- Supports the lower end of a robot thumb's turning axis, under the wrist.
- Datum: that axis, where it crosses the plane of the wrist block's flat underside. The axis passes nearly 13 mm outside the block.
- The thumb root ends in a 1.98 mm journal. A 2 × 6 × 2.3 mm ball bearing sits on it, its upper face level with the block's underside.
- Two bearings higher up already fix the axis. This one may find it up to 0.1 mm off its nominal place.
- The wrist block offers two M2 threads, at (-13.9, 16.2) and (-7.9, 16.2) mm.
- Side load on the bearing: about 55 N, an estimate for a stalled thumb. The thumb turns 120°.
- Room below the block: 4 mm, since the hand's length is limited.
- 10 a year; dry laboratory.

A third bearing on an axis must not fight the other two. Its seat is therefore 6.3 mm wide for a 6 mm ring. The ring centres itself on the journal, and retaining compound cures around it. This must be a gap-filling grade, used with its activator: the gap is 0.15 mm all round, or up to 0.25 mm on one side if the axis is 0.1 mm off.

Thickness comes from the bearing: 2.3 mm of seat and a 0.5 mm lip below make 2.8 mm, inside the 4 mm allowed. The lip's 5.4 mm hole keeps clear of the inner ring.

The plate reaches 19.5 mm from the screws to the bearing. A 55 N side load then puts about 55 × 19.5/6 = 180 N across each M2 screw by its twist. With half of the load itself that makes up to about 200 N, which steel screws carry. Their heads are countersunk, so nothing stands below the plate.

It is milled on both sides from taped 6061-T6 sheet, with rounded corners, and anodised black.

The part in OpenSCAD (millimetres):

```openscad
/* Foot plate. Under the wrist: it carries the thumb root's lower bearing.

The thumb's axis stands at THUMB_AXIS, not at the origin; z = 0 is the plane of the wrist block's underside, and z points up.
*/

$fn = 96;

THUMB_AXIS = [17.5, -11];
BEARING_WIDTH = 2.3;  // 692, static rating 98 N
BEARING_LIP = 5.4;
BEARING_SEAT = 6.3;  // the third on its axis: it centres itself on the thumb root in a wide seat, and the compound cures round it
LEAD_IN = 0.3;
CLEARANCE = 2.2;
COUNTERSINK = 4.5;
FOOT_SCREWS = [[3.6, 5.2], [9.6, 5.2]];
FOOT_T = 2.8;
eps = 0.01;

function unit(v) = v / norm(v);
function point(corner) = [corner[0], corner[1]];

// A convex face through corners [u, v, radius].
module outline(corners) {
    n = len(corners);
    hull()
        for (k = [0 : n - 1]) {
            p = point(corners[k]);
            r = corners[k][2];
            a = unit(point(corners[(k + n - 1) % n]) - p);
            b = unit(point(corners[(k + 1) % n]) - p);
            half = acos(a * b) / 2;
            translate(p + unit(a + b) * r / sin(half))
                circle(r);
        }
}

// A seat as deep as the bearing is wide, with a lead-in, and the hole through its lip.
module bearing_seat() {
    seat = BEARING_SEAT / 2;
    lip = BEARING_LIP / 2;
    rotate_extrude()
        polygon([
            [0, -FOOT_T - eps],
            [lip, -FOOT_T - eps],
            [lip, -BEARING_WIDTH],
            [seat, -BEARING_WIDTH],
            [seat, -LEAD_IN],
            [seat + LEAD_IN + eps, eps],
            [0, eps]
        ]);
}

// A screw hole, countersunk from below.
module countersunk() {
    head = COUNTERSINK / 2;
    shank = CLEARANCE / 2;
    rotate_extrude()
        polygon([
            [0, -FOOT_T - eps],
            [head + eps, -FOOT_T - eps],
            [shank, -FOOT_T + head - shank],
            [shank, eps],
            [0, eps]
        ]);
}

difference() {
    translate([0, 0, -FOOT_T])
        linear_extrude(FOOT_T)
            outline([[0, 8.4, 3], [13.5, 8.4, 3], [25.5, -14.6, 6], [14.5, -19, 6], [0, 2.6, 4]]);
    translate(THUMB_AXIS)
        bearing_seat();
    for (c = FOOT_SCREWS)
        translate(c)
            countersunk();
}
```
